When a servo motor loses power, 300 N of spring force clamps this disc between two steel rings and stops the shaft. Datum: the disc's face on the fixed ring, z toward the moving one.

- Hold at least 3.8 N m.
- Fixed ring: bore 39.5, outside 68, z -2.8 to 0.
- Moving ring: bore 20, outside 68. The spacers beside the disc are ground to suit its thickness.
- Those three spacers stand 27.5 mm from the axis at their nearest.
- Hub on the shaft: 25 mm square, corners cut to 32 across, full size from z -8 to 1.9. The disc slides on it; the hub enters the disc from the fixed ring's side.
- When open, the disc runs free at up to 6,000 rpm with 0.15 mm of play in all.
- Dry, inside a closed motor.
- Quantity: 20,000 a year.

The whole disc is one piece of phenolic brake lining, hot-pressed in a shut mould, so no lining has to be bonded to a carrier. Its friction is at least 0.35.

The rubbing ring runs from 40 to 54 mm, 0.5 mm inside the spacers. Its effective radius is 23.7 mm, so it holds 0.35 x 2 x 300 x 0.0237 = 5.0 N m at 0.29 MPa. Inside 40 mm both faces drop back by 0.4 mm, so only the ring touches. The 3.5 mm thickness is faced, since the brake's gap depends on it.

The hub's full square ends at z 1.9, so a flat disc would grip it over less than 2 mm. A boss 38 mm across reaches 4.5 mm through the fixed ring's bore and raises that to about 5 mm. The square hole starts at 25.15 mm, opens by 0.5° a side for the mould, and has a 0.8 mm lead-in at the boss.

The model, in CadQuery:

```python
"""Friction disc."""

import math
import cadquery as cq

DISC_D, DISC_T, LINING_ID, DISC_RELIEF = 54, 3.5, 40, 0.4
DISC_BOSS, DISC_LEAD = (38, 4.5), 0.8  # the boss round the square hole: diameter, height; the hole's lead-in
HUB_SQUARE = 25
HUB_CORNERS = 32
HUB_PLAY = 0.2


def slope(height, degrees):
    return height * math.tan(math.radians(degrees))


def cored(points):
    """The half section between the axis and a line through points (diameter, z)."""
    outline = [(0, points[0][1]), *[(d / 2, z) for d, z in points], (0, points[-1][1])]
    return cq.Workplane("XZ").polyline(outline).close()


def hub_square(play, corner_play, z, height, angle):
    """The square with round corners, drawn up from z by height, its sides leaning in by angle."""
    side = HUB_SQUARE + play
    square = (
        cq.Workplane("XY", origin=(0, 0, z))
        .transformed(rotate=(0, 0, 45))
        .rect(side, side)
        .extrude(height, taper=angle)
    )
    corners = (
        cq.Workplane("XY", origin=(0, 0, z))
        .circle(HUB_CORNERS / 2 + corner_play)
        .extrude(height, taper=angle)
    )
    return square.intersect(corners)


r, t, (boss, high) = DISC_RELIEF, DISC_T, DISC_BOSS
depth = t - r + high
play = HUB_PLAY - 0.05
draft = slope(depth, 0.5)

disc = cored([(boss - 2 * slope(high, 2), -high), (boss, r), (LINING_ID - 2 * r, r), (LINING_ID, 0), (DISC_D, 0), (DISC_D - 0.15, t), (LINING_ID, t),
              (LINING_ID - 2 * r, t - r), (boss, t - r)]).revolve(360, (0, 0, 0), (0, 1, 0))
disc = disc.cut(hub_square(play + 2 * draft, 2 * play + draft, -high, depth, 0.5))
disc = disc.cut(hub_square(HUB_PLAY + 2 * DISC_LEAD, 2 * HUB_PLAY + DISC_LEAD, -high, 2, 30))

result = disc
```
